- Job: tie the two track frames of a 414 kg tracked mower together through its hull, and carry the engine's rails.
- Datum: the machine's centre plane, and the ground.
- Hull walls: outer faces 305 mm each side; they can be cut to let the part through.
- Track frames: inner faces 352 mm each side; track centres at 415 mm.
- Engine rails rest on top, 175.4 mm above ground. The hull floor's upper face is at 112.7 mm.
- Load 1: the whole weight, 4.1 kN, on one track and on one of these members.
- Load 2, front member only: a lift ram pushes with 5.6 kN, 100 mm right of centre, along a line about 34° from horizontal.
- Wet, muddy surroundings; everything joining it is weldable steel.
- 600 a year.

Load comes from two directions and with some twist, so a closed square section suits. I take 50.8 mm tube with a 2.4 mm wall in S235. Its top meets the rails, and 12 mm stays free above the floor.

With the whole weight on one track, 4.1 kN acts 110 mm outside the wall. That is about 450 N m, or 66 MPa. The ram is the harder case: taken as simply supported between the walls, the tube sees about 760 N m, or 150 MPa near its corner. S235 yields at 235 MPa.

The tube is sawn square to 704 mm, so both ends butt against the track frames and can be welded all round. Running in one piece through both walls, it isn't cut where the weight on one track bends it most. There are no holes to weaken it.

The model, in CadQuery:

```python
"""Cross tube, along y. The origin is its middle, on the machine's centre plane and 150 mm above the ground; z is up."""

import cadquery as cq

BOX_TUBE, BOX_WALL = 50.8, 2.4  # outside width of the square tube, and its wall
TRACK_Y = 415
FRAME_W = 126  # outside width of one track frame
w = BOX_TUBE
h = BOX_TUBE
length = 2 * TRACK_Y - FRAME_W
wall = BOX_WALL

bore = (
    cq.Workplane("XY")
    .box(w - 2 * wall, length, h - 2 * wall)
    .edges("|Y")
    .fillet(wall)
)
tube = cq.Workplane("XY").box(w, length, h).edges("|Y").fillet(2 * wall).cut(bore)

result = tube
```
